This part carries a robot arm along its floor track.

Datum: the arm's upright axis; x across, y along, z = 0 at the top face.

- Arm: 0.9 t, up to 16 kNm of tipping moment. Eight M24 bolts on a 720 mm circle, at 45° ± 7.5° and so on round; two 16 mm guide pins on an 836 mm circle, at 45° and 225°.
- Two upright side plates below: x = 378 to 398 each side, tops at z = −30, M12 threads at x = ±388, y = ±120, ±370, ±430.
- Track gearbox: about 154 mm across, centred at x = 434, y = −628, flush with the top. Its foot meets z = −30 with M12 at x = 394 and 474, y = −528 and −492, and 10 mm dowels at x = 414 and 454, y = −510.
- A cable loop 545 mm across lies under the arm and needs depth, on a tray fixed from below.
- Buffers strike both ends at x = ±312.
- Also screwed on top: the cable chain's towing arm, with M10 at x = 295 and 360, y = 385 and 465; a tread plate, with M6 at x = −275 and 125, y = −660 and −485; a cable clamp, with M8 at x = 365, y = 40.
- 500 a year.

Everything here meets a flat face, so I use one thick plate: mild steel, flame-cut, then milled on top and along the side plates' seats.

It finishes 34 mm thick, which gives the M24 bolts 34 mm of thread, 1.4 diameters. Strength is no issue. The side plates take 16 / 0.776 = 21 kN, 133 mm outside the bolts, and that bends the plate with about 25 MPa if 600 mm of its length shares the load.

Rebates 4 mm deep leave 30 mm over the side plates, and their edges locate those plates sideways. The gearbox foot sits in the same milled plane, which fixes its height, and the dowels fix its distance from the rack.

A 560 mm hole lets the cable loop sink into the plate's thickness; six M8 threads below hold its tray. The right front corner is cut away round the gearbox, and a tongue out to x = 510 holds its foot. The front edge runs to y = −765, 60 mm past the gearbox, so the buffers meet the plate first.

The part in build123d (millimetres):

```python
"""Carriage deck. The origin is on the arm's axis, 400 below the top face: the brief's z = 0 is z = 400 here."""

import math
from dataclasses import dataclass, replace
from build123d import *

CUT = Mode.SUBTRACT
ASIDE = Mode.PRIVATE
STOCK = 3  # face_off clears three times this beyond its level
PITCH = {3: 0.5, 4: 0.7, 5: 0.8, 6: 1, 8: 1.25, 10: 1.5, 12: 1.75, 16: 2, 20: 2.5, 24: 3}
CLEARANCE = {3: 3.4, 4: 4.5, 5: 5.5, 6: 6.6, 8: 9, 10: 11, 12: 13.5, 16: 17.5, 24: 25}
HEAD = {3: 5.5, 4: 7, 5: 8.5, 6: 10, 8: 13, 10: 16, 12: 18, 16: 24, 24: 36}  # ISO 4762
CENTRE = (0, 0)


def spot(way, at, level):
    """The point that lies at a level along an axis; at gives the two other coordinates in their order."""
    point = list(at)
    point.insert("XYZ".index(way[-1]), level)
    return Vector(*point)


def sense(way):
    return -1 if way[0] == "-" else 1


def heading(way):
    return spot(way, CENTRE, sense(way))


def polar(radius, angle, about=CENTRE):
    return about[0] + radius * math.cos(math.radians(angle)), about[1] + radius * math.sin(math.radians(angle))


def bolt_circle(d, count, first=0, about=CENTRE):
    return [polar(d / 2, first + 360 * k / count, about) for k in range(count)]


def grid(us, vs):
    return [(u, v) for u in us for v in vs]


@dataclass(frozen=True)
class Holes:
    """Like holes that start at a level, on a face that looks toward way."""

    way: str
    at: list
    level: float
    kind: str  # tap, clear, drill or ream
    size: float
    depth: float
    through: bool = False
    sink: float = 0  # height of the counterbore above the level
    sink_d: float = 0
    fine: float = 0  # pitch, if not coarse

    @property
    def pitch(self):
        return self.fine or PITCH[self.size]

    @property
    def d(self):
        return CLEARANCE[self.size] if self.kind == "clear" else self.size

    @property
    def drill_d(self):
        return round(self.d - (self.pitch if self.kind == "tap" else 0.2 if self.kind == "ream" else 0), 2)

    @property
    def drill_depth(self):
        return self.depth + (0 if self.through else 2.5 * self.pitch if self.kind == "tap" else 0.6 if self.kind == "ream" else 0)

    @property
    def counterbore(self):
        return self.sink_d or math.ceil(HEAD[self.size]) + 2

    def passing(self, level, depth, sink=0):
        """The clearance holes of the piece that is screwed down on these threads."""
        return replace(self, kind="clear", level=level, depth=depth, through=True, sink=sink, sink_d=0)


def corners(points):
    """An outline through corners (u, v) or (u, v, radius): for each, where its arc starts, passes and ends."""
    path = []
    for before, here, after in zip(points[-1:] + points[:-1], points, points[1:] + points[:1]):
        p = complex(*here[:2])
        if len(here) == 2:
            path.append((p, None, p))
            continue
        a, b = ((q - p) / abs(q - p) for q in (complex(*before[:2]), complex(*after[:2])))
        half = math.acos((a * b.conjugate()).real) / 2
        leg = here[2] / math.tan(half)
        path.append((p + a * leg, p + (a + b) / abs(a + b) * here[2] * (1 / math.sin(half) - 1), p + b * leg))
    return path


def oblong(u0, u1, v0, v1, radius=0):
    return corners([(u, v, radius) if radius else (u, v) for u, v in ((u0, v0), (u1, v0), (u1, v1), (u0, v1))])


def sketch(axis, path, level):
    point = lambda p: spot(axis, (p.real, p.imag), level)
    lines = []
    for (start, middle, end), (following, _, _) in zip(path, path[1:] + path[:1]):
        if middle is not None:
            lines.append(Edge.make_three_point_arc(point(start), point(middle), point(end)))
        if abs(following - end) > 1e-6:
            lines.append(Edge.make_line(point(end), point(following)))
    return Face(Wire(lines))


def pad(axis, path, start, end, mode=Mode.ADD, draft=0, edge=0, foot=0):
    """Extrudes an outline from one level to another; edge and foot round its far and near rim."""
    face, run = sketch(axis, path, start), spot(axis, CENTRE, end - start)
    if face.normal_at().dot(run) < 0:
        face = sketch(axis, [arc[::-1] for arc in path[::-1]], start)
    solid = Solid.extrude_taper(face, run, draft) if draft else Solid.extrude(face, run)
    for radius, side in ((edge, -1), (foot, 0)):
        if radius:
            solid = solid.fillet(radius, solid.edges().group_by(Axis((0, 0, 0), run))[side])
    if mode != ASIDE:
        add(solid, mode=mode)
    return solid


def spun(axis, profile, at=(CENTRE,), mode=Mode.ADD):
    """Revolves a profile of (radius, level) or (radius, level, fillet) about an axis, at each place."""
    solid = Solid.revolve(sketch("Y", corners(profile), 0), 360, Axis.Z)
    solids = [solid.moved(Plane(spot(axis, place, 0), z_dir=heading(axis)).location) for place in at]
    if mode != ASIDE:
        add(solids, mode=mode)
    return solids[0]


def rod(axis, d, start, end, at=(CENTRE,), mode=Mode.ADD, bore=0):
    return spun(axis, [(bore / 2, start), (d / 2, start), (d / 2, end), (bore / 2, end)], at, mode)


def drill(*patterns):
    for h in patterns:
        r, core = h.d / 2, h.drill_d / 2
        profile = [(0, h.sink), (h.counterbore / 2, h.sink), (h.counterbore / 2, 0), (r, 0)] if h.sink else [(0, 1), (r, 1)]
        if h.through:
            profile += [(r, -h.depth - 1), (0, -h.depth - 1)]
        else:
            profile += [*{"tap": [(r, -h.depth), (core, -h.depth)], "ream": [(r, -h.drill_depth)]}.get(h.kind, []), (core, -h.drill_depth), (0, -h.drill_depth - 0.6 * core)]
        spun(h.way[-1], [(radius, h.level + sense(h.way) * z) for radius, z in profile], h.at, CUT)


def face_off(way, level, path=None):
    """Mills away the stock that stands beyond a level."""
    pad(way[-1], path or oblong(-1500, 1500, -1500, 1500), level, level + sense(way) * 3 * STOCK, CUT)


DECK_TOP = 400
BED_HALF = 330
BLOCK_FACE = BED_HALF + 48  # profile rail 35
DECK = 30  # over the cheeks
DECK_REBATE = 4
DECK_THICK = DECK + DECK_REBATE
DECK_SHOULDER = BLOCK_FACE - 0.03
DECK_FRONT, DECK_REAR = -765, 485
CHEEK = 20
DECK_HALF = BLOCK_FACE + CHEEK
DECK_EDGE = DECK_HALF + 6
DECK_OUTLINE = [(-DECK_EDGE, DECK_FRONT, 8), (351, DECK_FRONT, 8), (351, -545, 8), (510, -545, 8), (510, -300, 40), (DECK_EDGE, -200, 40), (DECK_EDGE, DECK_REAR, 8), (-DECK_EDGE, DECK_REAR, 8)]
CHEEK_TOP = DECK_TOP - DECK
CHEEK_THREADS = Holes("+Z", grid([DECK_HALF - CHEEK / 2], (-430, -370, -120, 120, 370, 430)), CHEEK_TOP, "tap", 12, 24)
CHAIN_ARM_THREADS = Holes("+Z", grid((295, 360), (385, 465)), DECK_TOP, "tap", 10, DECK_THICK, True)
DECK_CLAMP_THREADS = Holes("+Z", [(365, 40)], DECK_TOP, "tap", 8, 14)
DRIVE_THREADS = Holes("+Z", grid((394, 474), (-528, -492)), CHEEK_TOP, "tap", 12, 26)
DRIVE_DOWELS = Holes("+Z", grid((414, 454), [-510]), DECK_TOP, "ream", 10, DECK, True)  # fix the pinion's depth of mesh
DECK_HOLES = Holes("+Z", [(side * x, y) for side in (1, -1) for x, y in CHEEK_THREADS.at] + DRIVE_THREADS.at, DECK_TOP - 13, "clear", 12, DECK - 13, True, 13)
WELL = 560  # the cables of axis 1 lie in a loop in this hole, on a tray
TRAY_THREADS = Holes("-Z", bolt_circle(WELL + 30, 6), DECK_TOP - DECK_THICK, "tap", 8, 14)
TREAD = (-290, 140, -675, -470)
TREAD_THREADS = Holes("+Z", grid((TREAD[0] + 15, TREAD[1] - 15), (TREAD[2] + 15, TREAD[3] - 15)), DECK_TOP, "tap", 6, DECK_THICK, True)
BASE_FOOT = 35
FEET = (45, 135, 225, 315)
BASE_BOLTS = Holes("+Z", [polar(360, foot + side) for foot in FEET for side in (-7.5, 7.5)], BASE_FOOT - 2, "clear", 24, BASE_FOOT - 2, True, 2, 48)
BASE_GUIDES = Holes("+Z", [polar(418, foot) for foot in FEET], BASE_FOOT, "ream", 16, BASE_FOOT, True)


@dataclass(frozen=True)
class Plate:
    """A flat piece: its outline, the windows and round holes that are cut with it, and the holes that are drilled."""

    axis: str
    outline: list
    level: float
    thickness: float
    windows: tuple = ()
    cut: tuple = ()
    drilled: tuple = ()


def cut_plate(plate):
    with BuildPart() as piece:
        pad(plate.axis, plate.outline, plate.level, plate.level + plate.thickness)
        for window in plate.windows:
            pad(plate.axis, window, plate.level, plate.level + plate.thickness, CUT)
        for d, places in plate.cut:
            rod(plate.axis, d, plate.level, plate.level + plate.thickness, places, CUT)
        drill(*plate.drilled)
    return piece.part


DECK_THREADS = Holes("+Z", BASE_BOLTS.at, DECK_TOP, "tap", 24, DECK_THICK, True)
DECK_GUIDES = Holes("+Z", BASE_GUIDES.at[::2], DECK_TOP, "ream", 16, DECK_THICK, True)
CARRIAGE_DECK = Plate("Z", corners(DECK_OUTLINE), DECK_TOP - DECK_THICK, DECK_THICK + 1, cut=((WELL, [CENTRE]),), drilled=(TRAY_THREADS, DECK_THREADS, DECK_GUIDES, TREAD_THREADS, DECK_CLAMP_THREADS, CHAIN_ARM_THREADS, DECK_HOLES, DRIVE_DOWELS))

with BuildPart() as deck:
    add(cut_plate(CARRIAGE_DECK))
    face_off("+Z", DECK_TOP)
    for side in (1, -1):
        face_off("-Z", CHEEK_TOP, oblong(side * DECK_SHOULDER, side * 600, DECK_FRONT, DECK_REAR))

result = deck.part
```
